In a slip clutch that protects a valve's screw drive, a plate on each side of a gear wheel presses a sintered bronze friction ring, 110 mm outside and 55.5 mm inside, against the wheel and passes the ring's drag to the nut in the middle. On their common axis, the nut is 54.95 mm round with two flats 50 mm apart, the wheel's recess is 118 mm across, and each plate is backed either by a 68 mm collar on the nut or by the outer edge of a 112 mm disc spring that presses with 9 kN. The clutch breaks away at 95 N·m, shared by two plates, and runs in gear oil; at two per machine, 40 plates are needed a year.

Each plate must stay flat under 9 kN and hand 47.5 N·m to the nut. It is a plain disc, laser-cut from C45 and ground on both faces so that the friction ring bears all over.

The outside is 114 mm: the spring's edge at 112 mm still lands on it, and 2 mm remain all round in the recess. The plate is 5.5 mm thick because the collar backs it only out to 68 mm, while the friction ring presses out to 110 mm. A thin sheet would dish there and grip mainly on its inner part.

The eye copies the nut's section, 55.3 mm round with flats 50.3 mm apart. The play lets the plate slide along as the clutch is set and the rings wear. The forces on the two flats act about 15 mm apart, so each is 47.5 / 0.015 = 3.2 kN, or some 50 MPa on the loaded half of a flat.

The model, in OpenSCAD:

```openscad
// Clutch plate. Turns with the drive nut by its two flats.

$fn = 180;

SLOW_BORE = 55;
NUT_FLATS = 50;
CLUTCH_PLATE_D = 114;
CLUTCH_PLATE_T = 5.5;
CLUTCH_PLAY = 0.3;

module eye() {
    intersection() {
        circle(d = SLOW_BORE + CLUTCH_PLAY);
        square([NUT_FLATS + CLUTCH_PLAY, CLUTCH_PLATE_D], center = true);
    }
}

linear_extrude(CLUTCH_PLATE_T)
    difference() {
        circle(d = CLUTCH_PLATE_D);
        eye();
    }
```
